80,000 a year. This piece closes the top of an outrunner's rotor and passes its torque, 4.3 mN m, to the shaft. With the propeller off it can reach 60,000 rpm, so balance matters.

Heights from the motor's mounting face: a spacer on the upper bearing ends at 6.4 mm and bears on this piece near the shaft. The propeller's hub, 5 mm across at its foot, sits at 8.3 mm. The shaft is 1.49 mm.

A steel ring hangs from the piece, 12.7 mm bore, 13.6 mm outside, from 2.2 to 6.8 mm. It must run true, because the magnets inside it pass the stator with 0.18 mm of air. There are twelve, 2.4 mm wide and 0.65 mm thick, ending at 5.75 mm, and they need even spacing while their glue sets. Coils below reach 6.1 mm and need cooling air.

True running comes first. The skirt that centres the steel ring and the shaft hole are cut in one chucking, in 6061-T6, which keeps the rotor light.

The hole is 1.48 mm, a 0.01 mm press over about 1.75 mm of length. Even 50 MPa of pressure with friction of 0.15 would hold some 45 mN m, ten times the need. The skirt is 12.72 mm, 0.02 mm tight in the ring, with a lead-in at its end and a shoulder at 6.8 mm that sets the ring's height.

Twelve seats, 2.45 mm wide and 0.8 mm deep, are milled in the skirt's end. They space the magnets, so no gluing jig is needed.

Six windows between 0.9 mm spokes let air through to the coils. Their corners are rounded by 0.8 mm for the cutter and for strength. The underside clears the coils by 0.3 mm.

The model, in build123d:

```python
"""Bell cap."""

import math
from functools import cache
from build123d import *

BEARING = (1.5, 4, 2)  # 681XZZ
SLIP = 0.01
STATOR_Z = 2.5
SHEET = 0.2
SHEETS = 15
BELL_D, FLUX_BORE, FLUX_Z = 13.6, 12.7, (2.2, 6.8)
POLES = 12
MAGNET_W = 2.4
MAGNET_H = 3.5
MAGNET_PLAY = 0.05
CAP_UNDER, CAP_RIM, CAP_CROWN, CAP_TOP, CAP_HUB_D = 6.4, 7.3, 7.9, 8.3, 4.6
COMB_BORE, COMB_H, COMB_PRESS, LEAD_IN = 11.5, 0.8, 0.02, 0.15  # the cap's skirt centres the flux ring, and its teeth space the magnets
WINDOWS, WINDOW_R, SPOKE, WINDOW_CORNER = 6, (2.9, 5.6), 0.9, 0.8
SHAFT_D = BEARING[0] - SLIP
CAP_PRESS = 0.01
CAP_BORE = SHAFT_D - CAP_PRESS
STACK_H = SHEETS * SHEET
MAGNET_Z = STATOR_Z + (STACK_H - MAGNET_H) / 2
COMB_Z = MAGNET_Z + MAGNET_H - COMB_H


@cache
def cap_window():
    """One of the cooling windows between the spokes, about the x axis."""
    with BuildSketch() as window:
        Circle(WINDOW_R[1])
        Circle(WINDOW_R[0], mode=Mode.SUBTRACT)
        lean = math.pi / WINDOWS
        apex = SPOKE / 2 / math.sin(lean)
        Polygon((apex, 0), (apex + BELL_D, -BELL_D * math.tan(lean)), (apex + BELL_D, BELL_D * math.tan(lean)), align=None, mode=Mode.INTERSECT)
        fillet([v for v in window.vertices() if abs(v.Y) > 0.01], WINDOW_CORNER)
    return window.sketch


def cap_crown():
    """The cap's top, from the rim to the propeller's seat."""
    return [(BELL_D / 2, CAP_RIM - 0.1), (BELL_D / 2 - 0.5, CAP_RIM), (CAP_HUB_D / 2 + 0.4, CAP_CROWN), (CAP_HUB_D / 2, CAP_TOP)]


bore, skirt, c = CAP_BORE / 2, (FLUX_BORE + COMB_PRESS) / 2, LEAD_IN
with BuildPart() as cap:
    with BuildSketch(Plane.XZ):
        Polygon((bore, CAP_UNDER + c), (bore + c, CAP_UNDER), (COMB_BORE / 2, CAP_UNDER), (COMB_BORE / 2, COMB_Z), (skirt - c, COMB_Z), (skirt, COMB_Z + 2 * c), (skirt, FLUX_Z[1]), (BELL_D / 2, FLUX_Z[1]),
                *cap_crown(), (bore, CAP_TOP), align=None)
    revolve(axis=Axis.Z)
    with BuildSketch(Plane.XY.offset(CAP_UNDER)):
        with PolarLocations(0, WINDOWS):
            add(cap_window())
    extrude(amount=CAP_TOP - CAP_UNDER, mode=Mode.SUBTRACT)
    # A seat for each magnet's end
    with BuildSketch(Plane.XY.offset(COMB_Z)):
        with PolarLocations(COMB_BORE / 2, POLES):
            Rectangle(2, MAGNET_W + MAGNET_PLAY)
    extrude(amount=COMB_H, mode=Mode.SUBTRACT)

result = cap.part
```
